One of these goes on each end of a motor's stator, to keep the winding off the iron and to carry its terminals. Take the stack's end face as zero, with heights away from the iron.

The stack is 40 long, with six poles 8.4 wide. Its slots run from shoes at 20.1 to a yoke at 25 from the axis; both walls lean back 20 degrees from each pole, and the slot mouths are 2.1. A needle winds 28 turns of 0.6 wire on each pole, rising about 5.3 above the stack.

At the rear, each pole has two 1 × 8 mm pins, 5.6 apart at 19.6 from the axis. A ring-shaped board, 36.9 to 50.4 in diameter, rests at 7.4. The end bells leave radii 17.8 to 26.2 free, save for four 7.5 mm bosses in the front one: they stand on a 38 mm circle, each 15 degrees from the middle of a pole, and end 6 from the stack. The winding may reach 100 °C. Same piece at both ends: 40,000 a year.

Thin walls, heat and a nearby winding lead to flame-retardant PA6, injection-moulded. An end plate of 0.8 lies on the stack, and two rims 5.4 high keep the end turns from sliding in or out.

A liner goes down each slot with a wall of 0.75 and 0.05 play to the iron. It is 19.5 long, so two pieces leave 1 mm between them in the middle and both end plates can seat. Inside and outside taper together by 0.5 degree, which keeps the wall even and lets the core draw. The needle's way is cut through the inner rim and the liners.

On each pole a block holds two pins in 0.95 holes, 4 deep, for a press fit. A 1.8 mm stud between them stops the board at 7.4. At the front the holes stay empty, which costs less than a second mould. The studs there reach past the ends of the bell's bosses, but beside them, with about 0.7 to spare.

CAD program (CadQuery, mm):

```python
"""Slot insulator. An end plate with two rims that hold the end turns, and a liner down each slot; z = 0 lies on the stack."""

from math import cos, radians, sin, tan
import cadquery as cq

CORE_DRAFT = 2
POLES = 6
POLE_W = 8.4
POLE_ANGLE = 360 / POLES
SHOE_R, YOKE_R, SLOT_LEAN, SLOT_MOUTH = 20.1, 25, 20, 2.1  # from each flank of a pole, shoe and yoke lean back toward the bore
LINER_PLAY, LINER_WALL, LINER_L, LINER_DRAFT, LINER_CORNER_R = 0.05, 0.75, 19.5, 0.5, 0.6
END_PLATE, END_RIM, RIM_LAP, STANDOFF_D, STANDOFF_H = 0.8, 5.4, 0.3, 1.8, 7.4
PIN_R = 19.6
PIN_PITCH = 5.6
PIN_D = 1
PIN_SUNK = 4
PIN_GRIP = 0.05
PIN_BLOCK_W = 2.3


def slope(depth, angle):
    return depth * tan(radians(angle))


def turned(point, angle):
    """The point turned about the axis."""
    (x, y), a = point, radians(angle)
    return (x * cos(a) - y * sin(a), x * sin(a) + y * cos(a))


def slot_wall(r, inset, off):
    """The back of the shoes or the face of the yoke in the slot above the pole on the x axis: at one flank, in the middle, at the other flank.

    It starts r from the axis; inset is the distance from the flanks, off the distance outward from this wall.
    """
    x, y = r + off / cos(radians(SLOT_LEAN)) - slope(inset, SLOT_LEAN), POLE_W / 2 + inset
    half = radians(POLE_ANGLE / 2)
    middle = (x + slope(y, SLOT_LEAN)) / (cos(half) + slope(sin(half), SLOT_LEAN))
    return [(x, y), turned((middle, 0), POLE_ANGLE / 2), turned((x, -y), POLE_ANGLE)]


def slot_corners(inset=0):
    """A winding slot, between the flanks, shoes and yoke of two poles."""
    return slot_wall(YOKE_R, inset, -inset) + slot_wall(SHOE_R, inset, inset)[::-1]


def wall_ring(r, inset, off):
    """That wall of all the slots, carried on straight across the poles."""
    return [turned(p, k * POLE_ANGLE) for k in range(POLES) for p in slot_wall(r, inset, off)]


def terminal_pins():
    """Two on each pole, pole by pole."""
    return [turned((PIN_R, side * PIN_PITCH / 2), k * POLE_ANGLE) for k in range(POLES) for side in (-1, 1)]


def needle_mouths():
    """The ways of the winding needle through the insulator's inner rim and liners."""
    return (
        cq.Workplane("XY", origin=(0, 0, END_RIM))
        .polarArray(SHOE_R, POLE_ANGLE / 2, 360, POLES)
        .rect(5, SLOT_MOUTH + 2 * slope(END_RIM + LINER_L, LINER_DRAFT))
        .extrude(-END_RIM - LINER_L, taper=LINER_DRAFT)
    )


def in_slots(body):
    """The body of one slot, repeated in all of them."""
    shape = body.val()
    return cq.Workplane("XY").polarArray(0, 0, 360, POLES).eachpoint(lambda loc: shape.moved(loc))


inside, mouths = LINER_PLAY + LINER_WALL, needle_mouths()

# The rims lap over the yoke and the shoes
bore = cq.Workplane("XY").polyline(wall_ring(SHOE_R, 0, -RIM_LAP)).close().extrude(END_RIM, taper=-LINER_DRAFT)
inner_rim = (
    cq.Workplane("XY", origin=(0, 0, END_PLATE))
    .polyline(wall_ring(SHOE_R, LINER_WALL, LINER_WALL))
    .close()
    .extrude(END_RIM - END_PLATE, taper=LINER_DRAFT)
)
channel = (
    cq.Workplane("XY", origin=(0, 0, END_PLATE))
    .polyline(wall_ring(YOKE_R, LINER_WALL, -LINER_WALL))
    .close()
    .extrude(END_RIM - END_PLATE, taper=-LINER_DRAFT)
    .cut(inner_rim)
)
insulator = (
    cq.Workplane("XY")
    .polyline(wall_ring(YOKE_R, 0, RIM_LAP / 2))
    .close()
    .extrude(END_RIM, taper=LINER_DRAFT)
    .cut(bore)
    .cut(channel)
)

# Liners of one wall from end to end
corners = slot_corners(LINER_PLAY)
liner_profile = cq.Sketch().polygon(corners + corners[:1]).vertices().fillet(LINER_CORNER_R)
liner = cq.Workplane("XY").placeSketch(liner_profile).extrude(-LINER_L, taper=LINER_DRAFT)
winding_space = (
    cq.Workplane("XY", origin=(0, 0, END_PLATE))
    .polyline(slot_corners(inside))
    .close()
    .workplane(offset=-LINER_L - END_PLATE)
    .polyline(slot_corners(inside + slope(LINER_L + END_PLATE, LINER_DRAFT)))
    .close()
    .loft(ruled=True)
)
insulator = insulator.union(in_slots(liner)).cut(in_slots(winding_space)).cut(mouths)

# On each shoe a block for two terminal pins, with a standoff for the winding board; the front insulator's stay empty
blocks = (
    cq.Workplane("XY")
    .polarArray(PIN_R, 0, 360, POLES)
    .slot2D(PIN_PITCH + PIN_BLOCK_W, PIN_BLOCK_W, 90)
    .extrude(END_RIM, taper=LINER_DRAFT)
)
standoffs = (
    cq.Workplane("XY", origin=(0, 0, END_RIM))
    .polarArray(PIN_R, 0, 360, POLES)
    .circle(STANDOFF_D / 2)
    .extrude(STANDOFF_H - END_RIM, taper=CORE_DRAFT)
)
pin_holes = (
    cq.Workplane("XY", origin=(0, 0, END_RIM))
    .pushPoints(terminal_pins())
    .circle((PIN_D - PIN_GRIP) / 2)
    .extrude(-PIN_SUNK)
)
insulator = insulator.union(blocks).union(standoffs).cut(pin_holes)

result = insulator
```
